Please design the top skin of a quadcopter's frame, 150 a year. Measure from the aircraft's vertical axis and from the seam plane, where it meets the lower skin. Strips glued behind the seam, between the arms, join the two and reach 4 mm above it. The seam outline is fixed: 210 mm across the body's flats, four arms 29 mm wide on the diagonals, 100 mm radii between, arm ends 423 mm out.

Inside each arm lies a tube, 22 mm wide, with its top 8.5 mm above the seam. It carries the motor's 28 N, so the skin doesn't. Motors stand on the arms at 395 mm: four M3 screws on a 19 mm circle, at 45 degrees to the arm, and an 11 mm bearing mouth with the shaft's end in it, to be kept clear. Their leads enter at 340 mm through an 18 × 10 mm grommet, its long side along the arm.

The body's top lies 19 mm above the seam and carries a cover with 8 mm pegs at (±90, ±90). The cover's rim reaches 157.5 mm out on the diagonals, and the top must be level that far. A 170 mm square plate with 7 mm corners must lift out under that cover. Two 6.35 mm aerial sockets go through the right wall, 14 and 34 mm forward and 10 mm up. Outdoor use.

The tubes carry the motors, so this piece is mainly a light, tough skin. Under each motor's foot, though, it is clamped against the tube. Polycarbonate creeps there, so the motor screws must be checked for tightness after the first flights. Their heads lie under the arms, covered by the legs' sockets, which must come off for it. I vacuum form it from polycarbonate with a 1.5 mm wall; at 150 a year one simple tool is enough. The sheet must be a UV-stabilised grade, since plain polycarbonate turns brittle in the sun. The walls have 2 degrees of draft, and the edges are rounded, 2.8 mm at the deck and 3.5 mm along the arms.

The arms' tops lie 10 mm above the seam, which puts their inner face on the tubes at 8.5 mm. The body rises to 19 mm, and a smooth ramp joins the two heights.

A router cuts the openings. The hatch is 176 mm square with 12 mm corners. It clears the plate by 3 mm at the sides and about 2 mm at the corners, and leaves 3.5 mm of sheet beside the peg holes. Pegs and grommets get 0.6 mm of play: 8.6 mm for the pegs, 18.6 × 10.6 mm for the grommet. The aerial holes are 6.5 mm, drilled square to the drafted wall.

CAD program (CadQuery, mm):

```python
"""Upper shell. The nose points to -y, so the right wall lies at -x."""

import math
import cadquery as cq

MOTOR_R = 395
ARM_TOP, DECK = 10, 19
BODY_HALF, ARM_HALF, ROOT_R, TIP_R = 105, 14.5, 100, 423
SIDE_RUN = BODY_HALF - ARM_HALF * math.sqrt(2) - ROOT_R * math.tan(math.pi / 8)
ROOT_RUN = ROOT_R * math.pi / 4
RAMP = (106, 146)  # along the seam: where the body's depth runs out into the arm's
DECK_EDGE, TOP_EDGE, TIP_EDGE = 2.8, 3.5, 2.7
WALL, DRAFT = 1.5, 2  # the shells are vacuum formed
TIP_WALL, TIP_COVE, DECK_COVE = 1.75, 2.1, 0.5  # the sheet lies thicker in the arms' ends and the deck's edges
HATCH, HATCH_R = 176, 12  # opening under the cover
TIE_POSTS = [(x, y) for x in (-90, 90) for y in (-90, 90)]
SKIN_PLAY = 0.6  # on what passes a shell
LEAD_R = 340
LEAD_SLOT = (18, 10, 4.5)
M3_CLEAR = 3.4
BLOCK_SPIGOT = 8
MOTOR_PCD = 19
RELIEF_D = 11.2
AERIAL_YS = (-34, -14)
AERIAL_Z = 10
SMA_HOLE = 6.5


def sin(degrees):
    return math.sin(math.radians(degrees))


def cos(degrees):
    return math.cos(math.radians(degrees))


def tan(degrees):
    return math.tan(math.radians(degrees))


def on_arm(arm, radius):
    return cq.Location((0, 0, 0), (0, 0, 1), arm) * cq.Location((radius, 0, 0))


def blend(run, start, end, near, far):
    t = min(max((run - start) / (end - start), 0), 1)
    return near + (far - near) * t * t * (3 - 2 * t)


def flank(run, wall, past):
    """The frame's flank, run mm along the seam from the middle of the tail: a drafted wall and its round edge."""
    hand, run = math.copysign(1, run), abs(run)
    angle, beyond = 45 * min(max(run - SIDE_RUN, 0) / ROOT_RUN, 1), max(run - SIDE_RUN - ROOT_RUN, 0) * cos(45)
    at = cq.Vector(hand * (min(run, SIDE_RUN) + ROOT_R * sin(angle) + beyond), BODY_HALF + ROOT_R * (1 - cos(angle)) + beyond, 0)
    out = cq.Vector(-hand * sin(angle), cos(angle), 0)
    cove = DECK_COVE if wall else 0
    edge = blend(run, SIDE_RUN, RAMP[1], DECK_EDGE, TOP_EDGE) - wall + cove
    crown = blend(run, *RAMP, DECK, ARM_TOP) - wall
    x, z = -wall - edge / cos(DRAFT) - (crown - edge) * tan(DRAFT), crown - edge
    points = [(past * tan(DRAFT) - wall, -past), *((x + edge * cos(a), z + edge * sin(a)) for a in (DRAFT, 45, 90))]
    return [at + out * px + cq.Vector(0, 0, pz) for px, pz in points]


def hull(wall, past):
    """The frame's body above the seam, drawn on past it; with a wall, the room inside it."""
    def section(run):
        points = flank(run, wall, past)
        return [cq.Edge.makeLine(*points[:2]), cq.Edge.makeThreePointArc(*points[1:])]

    def closed_section(run):
        points = flank(run, wall, past)
        return cq.Wire.assembleEdges([*section(run), cq.Edge.makeLine(points[3], points[0])])

    def strip(start, end, count):
        """The outer faces of a loft along the flank: its wall and its round edge."""
        sections = [closed_section(start + (end - start) * k / count) for k in range(count + 1)]
        faces = cq.Solid.makeLoft(sections, count == 1).Faces()

        def face_between(edges):
            middles = [cq.Vertex.makeVertex(*e.positionAt(0.5).toTuple()) for e in edges]
            return min(faces, key=lambda f: sum(f.distance(m) for m in middles))

        return cq.Compound.makeCompound([face_between(edges) for edges in zip(section(start), section(end))])

    def border(shell, start, end, k):
        ends = [flank(run, wall, past)[k] for run in (start, end)]
        return min(shell.Edges(), key=lambda e: sum(min((v.Center() - p).Length for v in e.Vertices()) for p in ends))

    def across(run, k):
        point = flank(run, wall, past)[k]
        return cq.Edge.makeLine(point, cq.Vector(point.y, point.x, point.z))

    def four(shapes):
        return [s.rotate(cq.Vector(0, 0, 0), cq.Vector(0, 0, 1), 90 * k) for k in range(4) for s in shapes]

    def both(shapes):
        return [*shapes, *(s.mirror(cq.Vector(1, -1, 0)) for s in shapes)]

    def flat(edges):
        return cq.Face.makeFromWires(cq.Wire.assembleEdges(edges))

    tip_wall, tip_edge = (TIP_WALL, TIP_COVE) if wall else (0, TIP_EDGE)
    spans = [(-SIDE_RUN, SIDE_RUN, 1), (SIDE_RUN, RAMP[0], 6), (*RAMP, 8), (RAMP[1], TIP_R, 1)]  # side, root, ramp, arm
    strips = [strip(*span) for span in spans]
    rim, crown = ([border(s, *span[:2], k) for s, span in zip(strips, spans)] for k in (0, 3))
    ramp = cq.Face.makeRuledSurface(*both([crown[2]]))
    arm = flat([*both([crown[3]]), across(RAMP[1], 3), across(TIP_R, 3)])
    end = flat([*both(section(TIP_R)), across(TIP_R, 0), across(TIP_R, 3)])
    middle = flat(four([crown[0], *both([crown[1]]), across(RAMP[0], 3)]))
    mouth = flat(four([rim[0], *both(rim[1:]), across(TIP_R, 0)]))
    sides = four([*strips[0].Faces(), *both([f for s in strips[1:] for f in s.Faces()]), ramp, arm, end])
    body = cq.Solid.makeSolid(cq.Shell.makeShell([middle, mouth, *sides]))

    # the arms' flat ends
    width = 2 * (TIP_R - tip_wall + 8 * tan(DRAFT))
    ends = (
        cq.Workplane("XY", origin=(0, 0, -8))
        .rect(width, width)
        .extrude(30, taper=DRAFT)
        .rotate((0, 0, 0), (0, 0, 1), 45)
    )
    return (
        cq.Workplane(obj=body)
        .intersect(ends)
        .edges()
        .filter(lambda e: e.Center().Length > MOTOR_R and max(v.Center().z for v in e.Vertices()) > 0.1)
        .fillet(tip_edge)
    )


def deck_openings():
    height = DECK + 1
    hatch = cq.Workplane("XY").rect(HATCH, HATCH).extrude(height).edges("|Z").fillet(HATCH_R)
    posts = cq.Workplane("XY").pushPoints(TIE_POSTS).circle((BLOCK_SPIGOT + SKIN_PLAY) / 2).extrude(height)
    reliefs = cq.Workplane("XY").polarArray(MOTOR_R, 45, 360, 4).circle(RELIEF_D / 2).extrude(height)
    screws = (
        cq.Workplane("XY")
        .pushPoints([on_arm(45 + 90 * k, MOTOR_R) * hole for k in range(4) for hole in motor_holes()])
        .circle((M3_CLEAR + SKIN_PLAY) / 2)
        .extrude(height)
    )
    leads = (
        cq.Workplane("XY")
        .polarArray(LEAD_R, 45, 360, 4)
        .rect(LEAD_SLOT[0] + SKIN_PLAY, LEAD_SLOT[1] + SKIN_PLAY)
        .extrude(height)
        .edges("|Z")
        .fillet(LEAD_SLOT[2] + SKIN_PLAY / 2)
    )
    return hatch.union(posts).union(reliefs).union(screws).union(leads)


def aerial_seats():
    """Square to the upper shell's right wall, with z pointing out."""
    return [
        cq.Plane(origin=(AERIAL_Z * tan(DRAFT) - BODY_HALF, y, AERIAL_Z), xDir=(0, 1, 0), normal=(-cos(DRAFT), 0, sin(DRAFT)))
        for y in AERIAL_YS
    ]


def motor_holes():
    return [on_arm(45 + 90 * k, MOTOR_PCD / 2) for k in range(4)]


shell = hull(0, 0).cut(hull(WALL, 1)).cut(deck_openings())
for seat in aerial_seats():
    shell = shell.cut(cq.Workplane(seat).workplane(offset=-2 * WALL).circle(SMA_HOLE / 2).extrude(3 * WALL))

result = shell
```
